First stage of the drive in a small model locomotive, between the motor and a plastic worm wheel.

- Motor shaft: 1.0 mm diameter, plain, ending 2.1 mm beyond the wheel's centre line. It turns at up to 20,000 rpm, both ways.
- Worm wheel: 27 teeth, module 0.25, 20 degree pressure angle, right-handed, 1.2 mm wide. Its axis is 5.025 mm below the shaft's.
- One tooth per motor turn, and the wheel must not be able to drive the motor.
- Axial room: 4.3 mm ahead of the wheel's centre line and 4.1 mm behind it.
- The worm is already on the shaft when the motor goes in, through a 4.02 mm hole.
- Axial tooth load: up to about 0.2 N, where the engine's wheels slip.
- Greased, indoors; 10,000 a year.

One tooth per turn means a single start, with a lead of π x 0.25 = 0.785 mm. The wheel's pitch radius of 3.375 mm leaves 1.65 mm for the worm's, so it is 3.8 mm over the threads and passes the 4.02 mm hole. The lead angle is only 4.3 degrees, shallow enough for friction to lock the wheel.

It is turned from free-cutting brass, which runs well against plastic and takes a clean thread from a form tool.

The wheel's tips dip into the worm over a length of 3.7 mm, so 4.2 mm covers the whole mesh and stays inside the axial room.

A press fit would push on a tiny motor's bearings. The bore is 1.02 mm instead, a sliding fit filled with retaining compound. Between the bore and the thread's root, 0.83 mm of brass remains.

The part in CadQuery (millimetres):

```python
"""Worm. One start, right-handed; the groove crosses +x at the middle of its length. It slides onto the motor's shaft with retaining compound."""

import math
import cadquery as cq

BOND = 0.02
WORM_MODULE = 0.25
BACKLASH = 0.15
PRESSURE = 20
WORM_D = 3.8
WORM_L = 4.2
SHAFT_D = 1
LEAD = math.pi * WORM_MODULE
WORM_R = WORM_D / 2 - WORM_MODULE


def both(half_outline):
    """A half outline and its mirror image about the first axis."""
    return [*half_outline, *[(u, -v) for u, v in reversed(half_outline) if v]]


WORM_ROOT = WORM_R - 1.25 * WORM_MODULE
WORM_GROOVE = LEAD / 2 + WORM_MODULE * (BACKLASH - 2.5 * math.tan(math.radians(PRESSURE)))

flare = WORM_GROOVE / 2 + (WORM_D / 2 + 0.1 - WORM_ROOT) * math.tan(math.radians(PRESSURE))
groove = (
    cq.Workplane("XZ")
    .polyline(both([(WORM_ROOT, -WORM_GROOVE / 2), (WORM_D / 2 + 0.1, -flare)]))
    .close()
)
turn = groove.sweep(cq.Wire.makeHelix(LEAD, LEAD, WORM_ROOT), isFrenet=True)

worm = cq.Workplane("XY").cylinder(WORM_L, WORM_D / 2)
for k in range(-4, 4):
    worm = worm.cut(turn.translate((0, 0, k * LEAD)))
worm = worm.cut(cq.Workplane("XY").cylinder(WORM_L, (SHAFT_D + BOND) / 2))

result = worm
```
